Design the closed lower end of a slim servo's case, 30 x 10 mm in plan. With z = 0 on its seam and x from its middle, it covers a 10 mm motor at x -6.8 that reaches down to z -9.2, and a board of 22.8 x 7.2 mm centred on x 0.6, whose solder and screw head reach z -11.2 above a 0.2 mm insulating film. The section above has lips 7.76 mm wide that locate in this one. Four M1.4 screws at ±13.6, ±3.6 enter by 3.9 mm and clamp the whole case. A flat lead in a rubber grommet leaves the end at x 15, z -2.4; the grommet's neck is 2.9 x 5.0 mm, 1 mm long, and must be squeezed so that it grips the lead. Behind the neck, inside the case, the grommet has a keeper 3.6 mm wide, 5.0 high and 0.9 long. One M3 wing screw, at x 0, z -15.4, passes through the thickness and takes about 27 N across it. The shop makes 5,000 a year, and the case must come off without unsoldering anything.

All the rooms open toward the seam, so the piece slides off over the motor and board and can be milled mostly from one side. It is 6061-T6.

The board's room is 7.8 mm wide, which leaves 1.1 mm side walls and takes the lips with 0.02 mm a side. Its floor is 0.8 mm thick. The motor's bore is 10.1 mm in a 10 mm body, so a 3.2 mm slot opens both faces instead of leaving feather edges.

The screw threads are blind and 4.6 mm deep, more than the 3.9 that the screws use, so the screws clamp before they bottom.

The end wall is 1 mm thick, with a notch of 2.6 x 4.8 mm. That is 0.3 and 0.2 mm less than the grommet's neck, which presses the rubber onto the lead. A chamfered mouth lets it slide in.

The lug is 10 mm wide and 2 thick. Its load bends it by only about 12 MPa. The 0.8 mm floor that it stands on is stressed more: 27 N at 3.4 mm from the floor's middle is 92 Nmm, and half of that on each side of the lug, over its 10 mm, makes about 43 MPa. 6061-T6 yields at about 275 MPa, so the floor holds too.

CAD program (CadQuery, mm):

```python
"""Bottom case. Here z = 0 is the underside of the box, where the lug begins, and the seam is at z = 12.4.
Heights named _Z count from the lug's tip, 6 mm lower."""

import cadquery as cq

LENGTH, WIDTH, EDGE_R = 30, 10, 1
BOTTOM_H = 12.4
LUG_T, LUG_R, LUG_HOLE = 2, 1.3, 3.2  # the holes clear M3 screws
FOOT_LUG_W, FOOT_LUG_L = 10, 6
BASE_Z = FOOT_LUG_L
LOW_SEAM_Z = BASE_Z + BOTTOM_H
LEAD_IN = 0.3
SMALL_LEAD_IN = 0.1
SCREW_PITCH_X, SCREW_PITCH_Y = 27.2, 7.2
SCREW_D = 1.4
SCREW_PITCH = 0.3
THREAD_DEPTH, TAP_DRILL_DEPTH = 4.6, 5.5
SCREW_PLACES = [(sx * SCREW_PITCH_X / 2, sy * SCREW_PITCH_Y / 2) for sx, sy in ((-1, -1), (1, 1), (1, -1), (-1, 1))]
MOTOR_X = -6.8
MOTOR_Z = 24.2
MOTOR_L = 15
WINDOW_W, MOTOR_BORE = 3.2, 10.1
ROOM_X0, ROOM_X1, ROOM_W, CORNER_R = -11.1, 12.3, 7.8, 2.1
ROOM_X, ROOM_L = (ROOM_X0 + ROOM_X1) / 2, ROOM_X1 - ROOM_X0
MOTOR_FLOOR_Z, FLOOR_Z = MOTOR_Z - MOTOR_L - 0.2, 6.8
END_WALL, BAY_W, BAY_R = 1, 4.8, 0.8
LEAD_Z = 16
NOTCH_W = 2.6
NOTCH_H = 2 * (LOW_SEAM_Z - LEAD_Z)
NOTCH_LEAD_IN, BAY_Z = 0.4, LOW_SEAM_Z - NOTCH_H - 0.2  # on the notch's mouth and the neck's lower edges


def pocket(plan, x, floor):
    """A pocket from a floor, at a height from the lug's tip, up to the seam."""
    z = floor - BASE_Z
    return cq.Workplane("XY", origin=(x, 0, z)).placeSketch(plan).extrude(BOTTOM_H - z)


def mouth(plan, x, lead_in):
    """Chamfers the mouth, at the seam, of a pocket."""
    return cq.Workplane("XY", origin=(x, 0, BOTTOM_H - lead_in)).placeSketch(plan).extrude(lead_in, taper=-45)


# The room for the board in the bottom case.
room_plan = cq.Sketch().rect(ROOM_L, ROOM_W).vertices().fillet(CORNER_R).reset()
# Room for the grommet's keeper, between the two screw bosses.
bay_plan = cq.Sketch().rect(BAY_W, BAY_W).vertices().fillet(BAY_R).reset()
grommet_notch_plan = cq.Sketch().rect(4 * END_WALL, NOTCH_W)

lug_plan = (
    cq.Sketch()
    .rect(FOOT_LUG_W, 2 * FOOT_LUG_L)
    .vertices()
    .fillet(LUG_R)
    .reset()
    .push([(0, -FOOT_LUG_L / 2)])
    .circle(LUG_HOLE / 2, mode="s")
    .reset()
)
lug = cq.Workplane("XZ").placeSketch(lug_plan).extrude(LUG_T / 2, both=True)

part = (
    cq.Workplane("XY")
    .box(LENGTH, WIDTH, BOTTOM_H, centered=(True, True, False))
    .edges("|Z")
    .fillet(EDGE_R)
    .union(lug)
    .cut(pocket(cq.Sketch().circle(MOTOR_BORE / 2), MOTOR_X, MOTOR_FLOOR_Z))
    .cut(pocket(cq.Sketch().rect(WINDOW_W, WIDTH), MOTOR_X, MOTOR_FLOOR_Z))
    .cut(pocket(room_plan, ROOM_X, FLOOR_Z))
    .cut(pocket(bay_plan, LENGTH / 2 - END_WALL - BAY_W / 2, BAY_Z))
    .cut(pocket(grommet_notch_plan, LENGTH / 2, LOW_SEAM_Z - NOTCH_H))
    .cut(mouth(room_plan, ROOM_X, LEAD_IN))
    .cut(mouth(grommet_notch_plan, LENGTH / 2, NOTCH_LEAD_IN))
)

seats = (
    cq.Workplane("XY", origin=(0, 0, BOTTOM_H - THREAD_DEPTH))
    .pushPoints(SCREW_PLACES)
    .circle(SCREW_D / 2)
    .extrude(THREAD_DEPTH)
)
lead_ins = (
    cq.Workplane("XY", origin=(0, 0, BOTTOM_H - SMALL_LEAD_IN))
    .pushPoints(SCREW_PLACES)
    .circle(SCREW_D / 2)
    .extrude(SMALL_LEAD_IN, taper=-45)
)
tap_drills = (
    cq.Workplane("XY", origin=(0, 0, BOTTOM_H - TAP_DRILL_DEPTH))
    .pushPoints(SCREW_PLACES)
    .circle((SCREW_D - SCREW_PITCH) / 2)
    .extrude(TAP_DRILL_DEPTH)
)

result = part.cut(seats).cut(lead_ins).cut(tap_drills)
```
